- Each of four buttons on a robot's rear panel releases a brake, and an arm may then sink. The guard must let one fingertip press one button on purpose, and keep off a palm, an elbow or a swinging plug.
- The rubber caps are 19 mm wide, stand 4 mm proud and sit in a row at −39, −13, 13 and 39 mm from its middle.
- Two M4 threads lie on the same line, at ±73 mm.
- Free room: 20 mm above and below the row, and 25 mm out from the panel.
- Dusty hall; 400 a year.

A bridge over the row, with one hole above each button, separates a deliberate push from a chance one. It is a strip of 1.5 mm stainless 304, laser cut and bent four times into a hat shape, 30 mm wide.

The top stands 15 mm off the panel, so a cap lies 11 mm below its outer face. A palm can't sink that far through a 17 mm hole, but a fingertip can. At 26 mm pitch, 9 mm of metal remains between holes, which also keeps one finger on one button.

The feet turn outward, where their M4 screws stay clear of the bridge and can be reached straight on. The legs stand about 56 mm from the middle, outside the last cap's edge at 48.5 mm. The long sides are open.

CAD program (build123d, mm):

```python
"""Button guard."""

from functools import cache
from build123d import *

CLEAR = {3: 3.4, 4: 4.5, 5: 5.5, 6: 6.6, 8: 9, 10: 11, 12: 13.5, 16: 17.5, 20: 22, 24: 26}
BUTTON_ROW = 12
BUTTONS = [(x, BUTTON_ROW) for x in (-39, -13, 13, 39)]
GUARD, GUARD_T, GUARD_SCREWS, FINGER_HOLE = (112, 30, 15), 1.5, 146, 17  # a bridge over the buttons, which only a fingertip reaches through
WAYS = {"+Z": (0, 0, 0), "-Z": (180, 0, 0), "+Y": (-90, 0, 0), "-Y": (90, 0, 0), "+X": (0, 90, 0), "-X": (0, -90, 0)}


def at(x, y, z, out="+Z"):
    """A place on a face, with its own Z pointing out of the metal."""
    return Location((x, y, z), WAYS[out])


def pair(place, apart):
    return [place * Pos(0, s * apart / 2) for s in (1, -1)]


def raised(places, height):
    return [place * Pos(0, 0, height) for place in places]


FEATURES = []  # the drawing's table of machined features: kind, place, sizes


def cut(places, tool, kind, *sizes):
    FEATURES.extend((kind, place, sizes) for place in places)
    add([place * tool for place in places], mode=Mode.SUBTRACT)


def drill(places, d, depth, kind="drill"):
    cut(places, Solid.make_cylinder(d / 2, depth, Plane.XY.offset(-depth)), kind, d, depth)


def folded(profile, t):
    """The section of a bent sheet: its middle line runs through the points, and each inside radius is 1.2 t."""
    with BuildSketch(mode=Mode.PRIVATE) as section:
        with BuildLine():
            FilletPolyline(*profile, radius=1.7 * t)
        trace(line_width=t)
    return section.sketch


def mirrored(half):
    return [(-x, z) for x, z in reversed(half)] + half


GUARD_PROFILE = mirrored([(GUARD[0] / 2, GUARD[2] - GUARD_T / 2), (GUARD[0] / 2, GUARD_T / 2), (GUARD_SCREWS / 2 + 8, GUARD_T / 2)])
GUARD_FEET = pair(Rot(0, 0, 90), GUARD_SCREWS)


def fold(profile, t, y0, y1):
    extrude(Plane.XZ.offset(-y0) * folded(profile, t), y1 - y0, dir=(0, 1, 0))


@cache
def make_button_guard():
    with BuildPart() as guard:
        fold(GUARD_PROFILE, GUARD_T, -GUARD[1] / 2, GUARD[1] / 2)
        drill([at(x, 0, GUARD[2]) for x, _ in BUTTONS], FINGER_HOLE, GUARD_T)
        drill(raised(GUARD_FEET, GUARD_T), CLEAR[4], GUARD_T)
    return guard.part


result = make_button_guard()
```
